- The rail on which one side of a small drone lands.
- Datum: the middle of the rail. A fitting surrounds it from -20 to 20 mm with a 12.05 mm bore. A 2 mm pin crosses the fitting at 0, 20 degrees from level, to centre the rail.
- Bought rubber feet for 12 mm tube close both ends. They touch the ground 1 mm beyond the tube's ends.
- The feet must stand at least 250 mm apart, so that the aircraft does not pitch over.
- In a hard level landing the fitting presses down with 300 N, shared by both feet. Nothing may stay bent.
- Grass and hard floors, dry weather.
- We need 400 a year.

I treat each half as a cantilever from the fitting. A tube 276 mm long puts the feet's contact 139 mm from the middle, 119 mm beyond the fitting's face. Half the load gives 150 x 119 = 17,850 N mm.

With a 0.7 mm wall, 12 mm tube has a section modulus of 66.4 mm³, so the stress is 269 MPa. That is about where 6061 yields. 7075-T6, near 500 MPa, keeps the rail straight at nearly the same mass. Each end springs about 3 mm, which softens the landing.

The tube is sawn to length and anodised. Its only hole is for the pin, 2 mm, in the middle. There the fitting supports the tube, and at 20 degrees from level the hole lies only 2 mm off the neutral axis.

The part in FreeCAD (millimetres):

```python
"""Skid tube."""

import FreeCAD as App
import Part
from FreeCAD import Vector

TUBE_D = 16
SKID_D, SKID_L = 12, 276
GEAR_WALL = 0.7
SPRING_PIN_D = 2


def pin_hole(z):
    """For a spring pin along x."""
    return Part.makeCylinder(SPRING_PIN_D / 2, 2 * TUBE_D, Vector(-TUBE_D, 0, z), Vector(1, 0, 0))


base = Vector(0, 0, -SKID_L / 2)
tube = Part.makeCylinder(SKID_D / 2, SKID_L, base)
tube = tube.cut(Part.makeCylinder(SKID_D / 2 - GEAR_WALL, SKID_L, base))
tube = tube.cut(pin_hole(0))

result = tube
Part.show(result)
```
